- Structural shell between a robot arm's elbow and wrist.
- Datum: the elbow's lower face, on the forearm's twist axis; distances down from it, mm.
- Twist drive at the top: 56 across in front, 44 behind its seat, which lies at 30.5. Six M2.5 screws on a 50 circle, one 2.5 dowel on the same circle. It reaches 35.3 past the seat.
- Wrist fork: its base bears at 85, with a 14 spigot and M4 threads at (±10, ±13). It brings a second drive, which lies across the arm at 123.
- Link: the second drive's crank, of 20 radius, swings 45° each way and moves a link down to the wrist. The link's upper eye is 18 across, and lies 29.5 to 33.5 out along +x, toward the front (-y).
- Two wrist covers continue the outside. Their seam lies at 140, and rises to 100 over the middle 48 of each side.
- A cable bundle runs from drive to drive.
- Load: 29 N m of bending at the elbow, 70 at peak. The arm must pass a 110 square opening.
- Indoors, bumped often. 400 a year.

Two inner walls in a closed, widening shell rule out a plain tube, and a cutter would hardly reach between them. I sand-cast the part in A356 round two cores, then mill both seats. The fork's pilot is reamed in line with the drive's seat, so that wrist and twist axis agree.

The outside grows from about 80 mm across at the elbow to 92 x 87 at the wrist, inside the 110 mm opening. Walls are 3.5 mm, which casting asks for rather than strength: a ring of 38 mm mean radius has π x 38² x 3.5 = 15,900 mm³, so the 70 N m peak gives about 4 MPa.

Both bulkheads are 6 mm thick. The drive ends at 66 mm and the fork's wall begins at 79, which leaves 13 mm for cables and plugs. A 9 mm hole beside the fork's pilot lets the bundle through. The lower end is notched on two sides along the covers' seam, so taking off the covers bares the second drive. The link's eye would touch the cast wall, so a 15 mm pocket is milled for it from 103 mm down. That leaves about 1.7 mm of wall at the pocket's upper end, below the fork's base, where the shell carries only bumps. The top stops 1 mm short of the elbow, to turn freely.

CAD program (CadQuery, mm):

```python
"""Forearm. It hangs down z, with z = 0 level with the elbow's axis; the brief's datum, the elbow's lower face, is at z = -63.
FORK_BASE, CUFF, NOTCH and LINK_WAY_TOP count up from the wrist's axis, at z = -277."""

import math
import cadquery as cq

LEAD = 0.5
TIGHT = 0.02
STOCK = 2

# the twist drive (J5)
D, BODY, RISE = 56, 44, 6
REDUCER, SENSOR, FOOT = 19, 2.5, 3
MOUNTING, BOLT, BOLTS = 50, 2.5, 6
DOWEL, CLOCK_ANGLE = 2.5, 120

FOREARM = 277
ELBOW_BASE = 63
GAP = 1
CAST_WALL = 3.5
LOWER = [(62, 40, -40, 40, 2), (110, 42, -41.5, 41.5, 2.2), (160, 45.5, -43, 43, 2.5), (200, 46, -43.5, 43.5, 2.6), (240, 46, -43.5, 43.5, 2.7), (300, 46, -43, 43, 2.8)]
FORK_BASE = 129
FORK_BOLTS = [(x, y) for x in (-10, 10) for y in (-13, 13)]
FORK_PILOT = 14
FORK_LEAD = (-27, 0)
CUFF = 74
NOTCH = 114
NOTCH_HALF = 24
LINK_WAY, LINK_WAY_AT, LINK_WAY_TOP = 15, (29, -24.5), 111  # milled room for the link's upper eye in the forearm


def section(s, half, front, back, n, slope):
    """The outline across the limb at z = -s: front to back along y, half to each side of x = 0. n: 2 an ellipse, 6 nearly square. Both halves lean in from x = 0 by the draft."""
    y, deep, edges = (front + back) / 2, (back - front) / 2, []
    lean = min(slope * half, 0.6 * deep)
    for high in (half, -half):
        fine = []
        for k in range(401):
            t = k * math.pi / 400
            r = abs(math.sin(t)) ** (2 / n) if 0 < k < 400 else 0
            fine.append(cq.Vector(high * r, y + (deep - lean * r) * math.copysign(abs(math.cos(t)) ** (2 / n), math.cos(t)), -s))
        run = [0]
        for a, b in zip(fine, fine[1:]):
            run.append(run[-1] + (b - a).Length)
        points = [fine[0]]
        for k in range(1, 12):
            stop = run[-1] * k / 12
            i = max(j for j, length in enumerate(run) if length <= stop)
            points.append(fine[i] + (fine[i + 1] - fine[i]) * ((stop - run[i]) / (run[i + 1] - run[i])))
        points.append(fine[-1])
        ways = [cq.Vector(way * high, -lean, 0).normalized() * (run[-1] / 12) for way in (1, -1)]
        edges.append(cq.Edge.makeSpline(points, tangents=ways, parameters=list(range(13)), scale=False))
    return cq.Wire.assembleEdges(edges)


def even(rows):
    """Rows at even steps, on curves that pass through the given ones and never overshoot them."""
    steps = [math.hypot(b[0] - a[0], max(abs(v - u) for u, v in zip(a[1:4], b[1:4]))) for a, b in zip(rows, rows[1:])]
    rates = [[(v - u) / h for u, v in zip(a, b)] for a, b, h in zip(rows, rows[1:], steps)]
    slopes = [rates[0], *([2 * p * q / (p + q) if p * q > 0 else 0 for p, q in zip(a, b)] for a, b in zip(rates, rates[1:])), rates[-1]]
    out, count = [], min(max(round(sum(steps) / 14), 8), 36)
    for i in range(count):
        s, k = i * sum(steps) / (count - 1), 0
        while k < len(steps) - 1 and s > steps[k]:
            s, k = s - steps[k], k + 1
        t, h = s / steps[k], steps[k]
        out.append([(1 + 2 * t) * (1 - t) ** 2 * a + t * (1 - t) ** 2 * h * p + t * t * (3 - 2 * t) * b + t * t * (t - 1) * h * q for a, b, p, q in zip(rows[k], rows[k + 1], slopes[k], slopes[k + 1])])
    return out


def limb(rows, wall=0.0, draft=2.0):
    """A link that hangs down z, parted on x = 0. With wall: the room inside, which runs 1 past the open ends."""
    if wall:
        inner = []
        for k, (s, half, front, back, n) in enumerate(rows):
            a, b = rows[max(k - 1, 0)], rows[min(k + 1, len(rows) - 1)]
            side, fore, aft = (wall * math.hypot(1, (b[i] - a[i]) / (b[0] - a[0])) for i in (1, 2, 3))
            inner.append((s, half - side, front + fore, back - aft, n))
        rows = [(inner[0][0] - 1, *inner[0][1:]), *inner[1:-1], (inner[-1][0] + 1, *inner[-1][1:])]
    slope = math.tan(math.radians(draft))
    return cq.Workplane(obj=cq.Solid.makeLoft([section(*r, slope) for r in even(rows)]))


def level(z):
    return cq.Workplane("XY", origin=(0, 0, z))


def bore(d, mouth, end):
    """A round tool on the z axis, with a lead at its mouth."""
    lead = math.copysign(LEAD, end - mouth)
    return (
        cq.Workplane("XZ")
        .polyline([(0, mouth), (d / 2 + LEAD, mouth), (d / 2, mouth + lead), (d / 2, end), (0, end)])
        .close()
        .revolve(360, (0, 0, 0), (0, 1, 0))
    )


seat = -ELBOW_BASE - RISE - REDUCER - SENSOR - FOOT
base = FORK_BASE - FOREARM
cuff, notch = CUFF - FOREARM, NOTCH - FOREARM

# The cored hollow, with the bulkheads for the twist drive (J5) and for the wrist fork left standing.
lower_room = (
    limb(LOWER, CAST_WALL)
    .cut(level(seat - 6).circle(60).circle((BODY - 3 * STOCK) / 2).extrude(6 + STOCK))
    .cut(level(base - STOCK).circle(60).extrude(6 + STOCK))
)

# The seam between forearm and wrist covers, seen along x.
cuff_cut = (
    cq.Workplane("YZ")
    .moveTo(60, cuff)
    .lineTo(NOTCH_HALF + 8, cuff)
    .tangentArcPoint((NOTCH_HALF, cuff + 8), relative=False)
    .lineTo(NOTCH_HALF, notch - 14)
    .tangentArcPoint((NOTCH_HALF - 14, notch), relative=False)
    .lineTo(14 - NOTCH_HALF, notch)
    .tangentArcPoint((-NOTCH_HALF, notch - 14), relative=False)
    .lineTo(-NOTCH_HALF, cuff + 8)
    .tangentArcPoint((-NOTCH_HALF - 8, cuff), relative=False)
    .lineTo(-60, cuff)
    .lineTo(-60, -320)
    .lineTo(60, -320)
    .close()
    .extrude(60, both=True)
)

forearm = (
    limb(LOWER)
    .cut(lower_room)
    .cut(cuff_cut)
    .cut(level(-ELBOW_BASE - GAP).rect(120, 120).extrude(14))
)

# the twist drive's seat, bore, threads and tight dowel hole
forearm = (
    forearm
    .cut(level(seat).circle(D / 2 + 1).extrude(STOCK + 1))
    .cut(bore(BODY, seat, seat - 6))
    .cut(level(seat - 6).polarArray(MOUNTING / 2, 180 / BOLTS, 360, BOLTS).circle(BOLT / 2).extrude(6))
    .cut(level(seat - 6).polarArray(MOUNTING / 2, 180 + CLOCK_ANGLE, 360, 1).circle((DOWEL - TIGHT) / 2).extrude(6))
)

# the wrist fork's seat, pilot, lead hole and counterbored screw holes
forearm = (
    forearm
    .cut(level(base - STOCK - 1).circle(33).extrude(STOCK + 1))
    .cut(bore(FORK_PILOT, base, base + 6))
    .cut(level(base).center(*FORK_LEAD).circle(4.5).extrude(6))
    .cut(level(base).pushPoints(FORK_BOLTS).circle(4.5 / 2).extrude(6))
    .cut(level(base + 5).pushPoints(FORK_BOLTS).circle(7.8 / 2).extrude(2))
)

result = forearm.cut(level(cuff - 1).center(*LINK_WAY_AT).circle(LINK_WAY / 2).extrude(LINK_WAY_TOP - CUFF + 1))
```
